Each drive wheel of a 500 kg carrier turns on its own shaft, driven by a gearbox that must carry torque only. Datum: outboard face of the outer bearing, in mm.

- Two 6205 bearings (25 bore, 15 wide) with a 20 spacer between them, clamped by an M25 x 1.5 locknut, 9 wide. The inner rings turn under a load that keeps its direction, and must not creep.
- The gearbox's face is 65 inboard, and its 50 pilot stands 3 proud of that, toward the shaft. Its 14 shaft is 35 long, with a 5 x 5 x 25 key.
- The wheel's hub face is 31 outboard: bore 32, six M6 screws on a 46 circle.
- The bearing housing ends 7 outboard.
- Tyre load 1450 N at 36 outboard. A sliding tyre adds 830 N sideways at 75 radius.
- Torque 34 N·m, 68 at peak.
- 400 a year.

Bending peaks at the outer bearing: 1450 x 43.5 = 63 N·m, and as much again when the tyre slides. The 25 mm journal is hollow there, with a 20 mm bore, and sees 70 MPa, or 138 MPa sliding. C45 yields at about 305 MPa in the thick bar that the flange needs. At peak torque the key presses at 9.7 kN / (2 x 20 mm) = 243 MPa, which plain S235 would not bear.

I turn journal, thread and 14 mm bore in one chucking so that they run true, and grind the journal last to k6 (25.002 to 25.015), tight in both inner rings. The keyway is broached, and runs out clear into the 20 mm bore. It reaches 9.3 mm from the axis, but 9.63 mm at its corners: in a 19 mm bore the broach would score the wall 0.13 mm deep.

Outboard, a 32 mm shoulder stops the bearing. Its corner with the journal has a 0.6 mm radius, which the bearing's own 1 mm corner clears. A sharp corner is one that a grinding wheel cannot cut and where a crack could start. A 60 x 10 mm flange takes the six M6 threads, and a 31.96 mm pilot centres the wheel. A 3 mm radius eases the corner between shoulder and flange.

The part in CadQuery (millimetres):

```python
"""Hub shaft."""

import cadquery as cq

LEAD_IN = 0.5
TRACK = 410
WEB_Z = -5
WHEEL_BORE, WHEEL_BOLTS, WHEEL_PCD = 32, 6, 46
CARRIER_X = 140
CARRIER_W = 72
BEARING_BORE = 25
BEARING_W = 15
JOURNAL_D = BEARING_BORE + 0.015  # 0/-0.013, which is 25 k6 to ISO 286: tight in the inner rings
CIRCLIP_EDGE = 5
CIRCLIP_T = 2
SPACER_D = 32
SPACER_L = 20
STACK_L = 2 * BEARING_W + SPACER_L
OUTPUT_D = 14
KEY_W = 5
KEY_T2 = 2.3
JOURNAL_X = CARRIER_X + CARRIER_W / 2 - CIRCLIP_EDGE - CIRCLIP_T
HUB_FLANGE_D, HUB_FLANGE_T, HUB_PILOT, HUB_PILOT_H, HUB_ROOT_R = 60, 10, WHEEL_BORE - 0.04, 8, 3
HUB_FACE = TRACK / 2 + WEB_Z - JOURNAL_X
HUB_TAIL, HUB_BORE_L, HUB_RELIEF_D = STACK_L + 11, 36, 20  # the keyway's corners, 9.63 from the axis, run out clear into the relief
JOURNAL_ROOT_R = 0.6  # clears the bearing's own corner of 1
UNDERCUT_D = 22.6
UNDERCUT_W = 3.15
UNDERCUT_Z = 0.5 - STACK_L

# z runs outboard from the bearing's shoulder; the journal is ground to k6.
flange = HUB_FACE - HUB_FLANGE_T
top = HUB_FACE + HUB_PILOT_H
shaft = (
    cq.Workplane("XZ")
    .moveTo(OUTPUT_D / 2 + LEAD_IN, -HUB_TAIL)
    .lineTo(BEARING_BORE / 2 - 1, -HUB_TAIL)
    .lineTo(BEARING_BORE / 2, -HUB_TAIL + 1)
    .lineTo(BEARING_BORE / 2, UNDERCUT_Z - UNDERCUT_W)
    .lineTo(UNDERCUT_D / 2, UNDERCUT_Z - UNDERCUT_W)
    .lineTo(UNDERCUT_D / 2, UNDERCUT_Z)
    .lineTo(JOURNAL_D / 2, UNDERCUT_Z)
    .lineTo(JOURNAL_D / 2, -JOURNAL_ROOT_R)
    .tangentArcPoint((JOURNAL_ROOT_R, JOURNAL_ROOT_R))
    .lineTo(SPACER_D / 2, 0)
    .lineTo(SPACER_D / 2, flange - HUB_ROOT_R)
    .tangentArcPoint((HUB_ROOT_R, HUB_ROOT_R))
    .lineTo(HUB_FLANGE_D / 2 - LEAD_IN, flange)
    .lineTo(HUB_FLANGE_D / 2, flange + LEAD_IN)
    .lineTo(HUB_FLANGE_D / 2, HUB_FACE - LEAD_IN)
    .lineTo(HUB_FLANGE_D / 2 - LEAD_IN, HUB_FACE)
    .lineTo(HUB_PILOT / 2, HUB_FACE)
    .lineTo(HUB_PILOT / 2, top - LEAD_IN)
    .lineTo(HUB_PILOT / 2 - LEAD_IN, top)
    .lineTo(HUB_RELIEF_D / 2, top)
    .lineTo(HUB_RELIEF_D / 2, HUB_BORE_L - HUB_TAIL)
    .lineTo(OUTPUT_D / 2, HUB_BORE_L - HUB_TAIL)
    .lineTo(OUTPUT_D / 2, -HUB_TAIL + LEAD_IN)
    .close()
    .revolve(360, (0, 0), (0, 1))
)

bolt_holes = (
    cq.Workplane("XY", origin=(0, 0, flange))
    .polarArray(WHEEL_PCD / 2, 0, 360, WHEEL_BOLTS)
    .circle(6 / 2)
    .extrude(HUB_FLANGE_T)
)
keyway = cq.Workplane("XY", origin=(0, 0, -HUB_TAIL)).box(
    OUTPUT_D / 2 + KEY_T2, KEY_W, HUB_BORE_L, centered=(False, True, False)
)

result = shaft.cut(bolt_holes).cut(keyway)
```
